The beak is the piece a toddler grabs first, and it is small enough to choke on, so it must not come off our wooden duck.

It fits a socket in the head, a 46 mm wooden ball. The socket is 11 mm wide and 12 mm deep from the ball's surface, and it points forward, 8.5° below level. Measure from the socket's bottom: the carton allows the beak to reach 37.5 mm from there. It must bear 90 N along its axis, 90 N sideways at the tip and a twist of 0.34 N m.

Give it the look of a broad duck's bill that turns up a little, although the socket points down. No sharp edges; it will be chewed. The shop turns wood and has simple fixtures. Quantity: 5,000 a year.

Holding on comes first. The beak is turned from beech, grain along its length, with its own tenon 10.9 mm thick and 12 mm long. Less the lead-in and the ball's curve, 10.8 mm of that is glued all round: π x 10.9 x 10.8 = 370 mm², good for about 1,100 N at 3 MPa. A 90 N sideways pull at the tip, 25 mm out, bends the root to 18 MPa, which beech bears easily.

From the root the club swells to 17 mm and ends in a 7.5 mm nose radius, 37 mm from the tenon's end. The upturned look comes from one flat cut: the underside is milled off at 23° to the axis. The cut starts about 10 mm outside the socket, so the root keeps its full round section. Its edge is rounded to 1.5 mm for the mouth. The tenon has a 0.5 mm lead-in.

CAD program (CadQuery, mm):

```python
"""Beak."""

import math

import cadquery as cq

GLUE_PLAY, LEAD_IN = 0.1, 0.5  # glued shanks are so much under their holes, and chamfered
BEAK_ROOT_D = 11
BEAK_FLARE_R, BEAK_FLARE, BEAK_NOSE_R = 44, 20, 7.5
BEAK_SLANT, BEAK_SLANT_AT, BEAK_EDGE_R = 23, 37, 1.5  # the underside crosses the axis so far from the tenon's end
BEAK_SEAT = 12
BEAK_UNDERSIDE = cq.Plane(
    origin=(0, 0, BEAK_SLANT_AT),
    xDir=(0, 1, 0),
    normal=(math.cos(math.radians(BEAK_SLANT)), 0, math.sin(math.radians(BEAK_SLANT))),
)


def beak_profile():
    r = (BEAK_ROOT_D - GLUE_PLAY) / 2
    c, s = math.cos(math.radians(BEAK_FLARE)), math.sin(math.radians(BEAK_FLARE))
    return (
        cq.Workplane(cq.Plane(origin=(0, 0, 0), xDir=(-1, 0, 0), normal=(0, 1, 0)))
        .hLineTo(r - LEAD_IN)
        .lineTo(r, LEAD_IN)
        .vLineTo(BEAK_SEAT)
        .tangentArcPoint((BEAK_FLARE_R * (1 - c), BEAK_FLARE_R * s))  # flare
        .tangentArcPoint((-BEAK_NOSE_R * c, BEAK_NOSE_R * (1 + s)))  # nose
        .hLineTo(0)
        .close()
    )


beak = (
    beak_profile()
    .revolve(360, (0, 0), (0, 1))
    .cut(cq.Workplane(BEAK_UNDERSIDE).rect(100, 100).extrude(50))
    .faces(cq.selectors.DirectionMinMaxSelector(BEAK_UNDERSIDE.zDir))
    .edges()
    .fillet(BEAK_EDGE_R)
)

result = beak
```
